In the dock of a robot vacuum, a disposable dust bag has to slide down by hand in front of an air inlet and stay tight there while a fan pulls up to 12 kPa round it. In mm from the inlet's axis, the bag's stiff collar is 64 wide and 2 thick, reaches 33 up and 90 down to a stop on the tub's floor, and has a rubber bead, 35 across and 0.6 high, round its hole; the tub's wall has a 33.25 hole, is 2.8 thick and leans inward by 0.6 degrees toward the bottom; the bag's sack begins 6.8 off that wall, a switch needs the space lower than 75 below the axis, and the tub's lid closes 39 above it. The yearly need is 60,000.

The suction tries to lift the collar off the inlet: 12 kPa on the bead's 35 mm gives 11.5 N. So the collar needs rails with lips in front of it, and a flat face behind for the bead.

The face is a plate of 69 × 89 mm. Its back follows the wall's lean, so it is 2 mm thick at the bottom and 3 mm at the top, and its front stands upright for the collar. I mould it in ABS and bond it to the wall. A spigot of 33.2 mm, with a 29.2 mm bore, centres it in the wall's hole.

Two rails guide the collar with 0.3 mm each side. Three lips on each reach 3 mm over its edge and leave a 2.3 mm gap for the 2 mm card, so the bead stays squeezed by 0.3 mm. They bear about 2 N each on average, and the top two about 3 N each, as the inlet's axis lies 12 mm above the middle lips. Windows behind the lips let the steel form them by a straight pull. The lips end 6.4 mm off the wall, just clear of the sack.

The part in CadQuery (millimetres):

```python
"""Bag holder, drawn in its place in the dock: z is up, +x points at the tub's wall, and the inlet's axis runs along x at y = 226, z = 240."""

import math
import cadquery as cq

THIN = 2
DRAFT = 1
DEEP_DRAFT = 0.6
DECK_Z, TUB_X, TUB_WALL = 277, 54.6, 2.8
SPIGOT_D = 33.2
BAG_INLET = (226, 240)

DECK_TOP = DECK_Z + THIN
HOLDER_X = 48.8
COLLAR_HALF = 32


def wall_x(z):
    """The inner face of the tub's drafted wall, at height z."""
    return TUB_X - TUB_WALL - (DECK_TOP - z) * math.tan(math.radians(DEEP_DRAFT))


def make_bag_holder():
    """The inlet's spigot, and the rails that the bag's collar slides down in."""
    y, low, high, lip = BAG_INLET[0], 185, 274, HOLDER_X - 2.3
    half = COLLAR_HALF + 2.5

    plate = (
        cq.Workplane("XZ", origin=(0, y + half, 0))
        .polyline([(HOLDER_X, low), (wall_x(low), low), (wall_x(high), high), (HOLDER_X, high)])
        .close()
        .extrude(2 * half)
        .edges("|X")
        .fillet(2)
    )
    spigot = (
        cq.Workplane("YZ", origin=(HOLDER_X, *BAG_INLET))
        .circle(SPIGOT_D / 2)
        .extrude(TUB_X - 0.8 - HOLDER_X, taper=DEEP_DRAFT)
    )
    rails = (
        cq.Workplane("YZ", origin=(HOLDER_X + 0.5, y, (low + high) / 2))
        .rarray(2 * COLLAR_HALF + 2.7, 1, 2, 1)
        .rect(2.1, high - low - 6)
        .extrude(lip - 1.5 - (HOLDER_X + 0.5), taper=DRAFT)
    )
    # the windows widen from the lip toward the tub's wall
    spread = 2 * (TUB_X - lip) * math.tan(math.radians(DRAFT))
    windows = (
        cq.Workplane("YZ", origin=(TUB_X, y, 228))
        .rarray(2 * COLLAR_HALF - 3, 30, 2, 3)
        .rect(4.2 + spread, 15 + spread)
        .extrude(lip - TUB_X, taper=DRAFT)
    )
    lips = (
        cq.Workplane("YZ", origin=(lip, y, 228))
        .rarray(2 * COLLAR_HALF - 2, 30, 2, 3)
        .rect(4, 14)
        .extrude(-1.5)
    )
    bore = (
        cq.Workplane("YZ", origin=(HOLDER_X, *BAG_INLET))
        .circle((SPIGOT_D - 4) / 2)
        .extrude(TUB_X - HOLDER_X, taper=DEEP_DRAFT)
    )
    return plate.union(spigot).union(rails).cut(windows).union(lips).cut(bore)


result = make_bag_holder()
```
